An acoustic modem has to stand upright on top of an underwater vehicle's hull, a 6061 tube of 324 mm outside diameter with a 14 mm wall. Design the piece that joins the two, to go in a round opening of 100.3 mm in the tube's roof. The modem's head is 100 mm across and flat underneath. Its M24 x 1.5 stem is 18 mm long and seals with a 27 x 1.8 mm O-ring round the thread; the lead leaves the stem's end into the hull. The joint must hold 2.01 MPa of sea water for good, and ten are needed a year.

The modem needs a flat seat 100 mm across, but the hull's skin falls 8 mm over that half width. A turned 6061 plug, 100 mm in diameter, provides the flat and can be welded to the tube all round.

Its top stands 176 mm from the hull's axis, 14 mm above the crown, so the outer weld stays clear of the seat. Its foot is at 138 mm. The tube's inner wall comes down to 139.3 mm at the flanks, so the foot shows all round inside and can be welded there too.

A 76 mm bore from below leaves a 14 mm floor. Taken as a simply supported disc, the floor sees 1.24 × 2.01 × (38/14)² = 18 MPa, and roughly twice that at the hole. This is low even for metal softened by welding. The 18 mm stem uses the whole floor as thread and ends 4 mm below it.

The plug is welded in with 1 mm to spare on its top. The seat is then faced to 176 mm, and thread and O-ring groove are cut in the same setting, so distortion doesn't reach the seal.

The part in FreeCAD (millimetres):

```python
"""Modem boss."""

import FreeCAD as App
import Part
from FreeCAD import Vector

GROOVE = {5.3: (7.2, 4.3), 3.55: (4.8, 2.85), 2.65: (3.2, 2.2), 1.8: (2.5, 1.4)}
LARGE_PORT = (24, (27, 1.8))
MODEM_D = 100
MODEM_BASE = 176
MODEM_BOSS_FOOT, MODEM_BOSS_FLOOR, MODEM_BOSS_BORE = 138, 14, 76


def half(*points):
    """A half section of (radius, height) corners, to revolve about Z."""
    corners = [Vector(r, 0, z) for r, z in points]
    return Part.Face(Part.makePolygon(corners + corners[:1]))


thread, (bore, cord) = LARGE_PORT
width, deep = GROOVE[cord]
edge = 1
floor = MODEM_BASE - MODEM_BOSS_FLOOR

boss = half(
    (thread / 2, floor),
    (MODEM_BOSS_BORE / 2, floor),
    (MODEM_BOSS_BORE / 2, MODEM_BOSS_FOOT),
    (MODEM_D / 2 - edge, MODEM_BOSS_FOOT),
    (MODEM_D / 2, MODEM_BOSS_FOOT + edge),
    (MODEM_D / 2, MODEM_BASE - edge),
    (MODEM_D / 2 - edge, MODEM_BASE),
    (bore / 2 + width, MODEM_BASE),
    (bore / 2 + width, MODEM_BASE - deep),
    (bore / 2, MODEM_BASE - deep),
    (bore / 2, MODEM_BASE),
    (thread / 2, MODEM_BASE),
).revolve(Vector(0, 0, 0), Vector(0, 0, 1), 360)

result = boss
Part.show(result)
```
